Staple strips slide down this wall of a tall magazine, at y 3.1, while brackets bear on its other side at y 6.1 (x along, z up from the nose tip); 200 a year. It spans two spacers, x 110 to 125 and 247.5 to 281, from a rail at z 50 to about z 400, and a hand may push 100 N towards +y, off the spacers, at x 186, z 364. A follower's keel, 2.2 mm wide, travels at x 192.5 from z 57 to 387, and its glide pad slides on the side at y 6.1, from x 186 to 212; M4 screws pass at x 114.5 and 275.5, z 197, 288, 383.5, the ends of others stand out of the spacers there at z 91.8, 162.3, 232.8, 303.3, and more pass at x 117.5, z 57, 66.5, 83, 113, 220, 249 and x 264, z 60, 79; a stop needs M4 at (217.5, 387.5), a clip 8.5 mm wide M3 at (157.5, 364) and passage above z 385.5, and a sensor rail flush M3 screws at x 218, z 94 and 322.5.

The keel's slot nearly cuts this plate in two, so its ends matter most. I keep a bridge of 6.5 mm at the foot and one of 10.5 mm at the top. The hand's push lifts the plate off the spacers, so the screws hold it. If the top bridge alone passed on the share of the screws at x 275.5, 44 N at 83 mm would bend a section of 10.5 x 2.7 mm with about 290 MPa, above the 276 MPa yield of 6061-T6. The plate still holds, as the half at x 110 can carry all 100 N without the bridge: at 71.5 mm from the screws at x 114.5, they bend the solid band above the pockets, 46 mm high less a 4.5 mm hole and 3 mm thick, with about 115 MPa. The screw in that band, 4.5 mm from the plate's edge, then pulls with about 1.7 kN, which an M4 bears.

The slot is 2.5 mm wide, 0.15 mm clear on each side of the keel. Above it a groove 0.3 mm deep runs out to the top edge.

The outline, 171 x 348 mm, is laser-cut from 3 mm plate. Eleven pockets, 1.5 mm deep, are then milled into the far face to save weight; the near face, where the strips slide, has none. An 11 mm notch in the top edge passes the clip. The sensor rail's screws are countersunk, so nothing stands in the strips' way.

The model, in CadQuery:

```python
"""Back plate."""

import cadquery as cq

CLEARANCE = {2: 2.4, 2.5: 2.9, 3: 3.4, 4: 4.5, 6: 6.6}
SUNK_HEAD = 2.24  # ISO 10642: head over thread
TRACK = 3.1  # half the width of track and magazine pocket
FAR_Y = 6.1
FAR_TOP = 50
MAG_X0 = 110
MAG_X1 = 281
MAG_TOP = 398
GUIDE_XS, GUIDE_ZS = (114.5, 275.5), [91.8 + 70.5 * k for k in range(4)]
SPACER_ZS = (197, 288, 383.5)
KEEL_X = 192.5
KEEL_SLOT = 2.5
KEEL_ZS = (56.5, 387.5)
RUN_OUT = 0.3  # depth of the groove above the slot: the bridges at the slot's ends tie the back plate's halves together
STOP_SPOT = (217.5, 387.5)
CLIP_X = 157.5
CLIP_SCREW_Z = 364
CLIP_NOTCH = 11
CLIP_NOTCH_Z = 383.5
LEVEL_X = 218
LEVEL_ZS = (94, 322.5)
FRONT_FIX, REAR_FIX = [(117.5, z) for z in (57, 66.5)], [(264, z) for z in (60, 79)]
STAY_FIX = [(117.5, z) for z in (83, 113)]
BOX_FIX = [(117.5, z) for z in (220, 249)]


def side(y):
    return cq.Workplane("XZ", origin=(0, y, 0))


SPACER_SPOTS = [(x, z) for x in GUIDE_XS for z in SPACER_ZS]
GUIDE_SPOTS = [(x, z) for x in GUIDE_XS for z in GUIDE_ZS]
LEVEL_SPOTS = [(LEVEL_X, z) for z in LEVEL_ZS]
BACK_T, BACK_POCKET = FAR_Y - TRACK, 1.5
BACK_CELLS = [((126, 184), 90, 53, 5), ((225, 269), 90, 51, 6)]

plate = (
    side(TRACK)
    .moveTo((MAG_X0 + MAG_X1) / 2, (FAR_TOP + MAG_TOP) / 2)
    .rect(MAG_X1 - MAG_X0, MAG_TOP - FAR_TOP)
    .extrude(-BACK_T)
    .moveTo(KEEL_X, sum(KEEL_ZS) / 2)
    .slot2D(KEEL_ZS[1] - KEEL_ZS[0], KEEL_SLOT, 90)
    .cutBlind(-BACK_T)
    # the slot runs out as a groove
    .moveTo(KEEL_X, (KEEL_ZS[1] - KEEL_SLOT + MAG_TOP) / 2)
    .rect(KEEL_SLOT, MAG_TOP - KEEL_ZS[1] + KEEL_SLOT)
    .cutBlind(-RUN_OUT)
    .moveTo(CLIP_X, (CLIP_NOTCH_Z + MAG_TOP + CLIP_NOTCH) / 2)
    .slot2D(MAG_TOP + CLIP_NOTCH - CLIP_NOTCH_Z, CLIP_NOTCH, 90)
    .cutBlind(-BACK_T)
)

for xs, z0, pitch, count in BACK_CELLS:
    cells = (
        side(FAR_Y)
        .pushPoints([(sum(xs) / 2, z0 + k * pitch + (pitch - 3) / 2) for k in range(count)])
        .rect(xs[1] - xs[0], pitch - 3)
        .extrude(BACK_POCKET)
        .edges("|Y")
        .fillet(8)
    )
    plate = plate.cut(cells)

result = (
    plate
    .pushPoints(SPACER_SPOTS + GUIDE_SPOTS + FRONT_FIX + REAR_FIX + STAY_FIX + BOX_FIX)
    .hole(CLEARANCE[4])
    .pushPoints([STOP_SPOT])
    .hole(4)
    .pushPoints([(CLIP_X, CLIP_SCREW_Z)])
    .hole(3)
    .pushPoints(LEVEL_SPOTS)
    .cskHole(CLEARANCE[3], SUNK_HEAD * 3, 90)
)
```
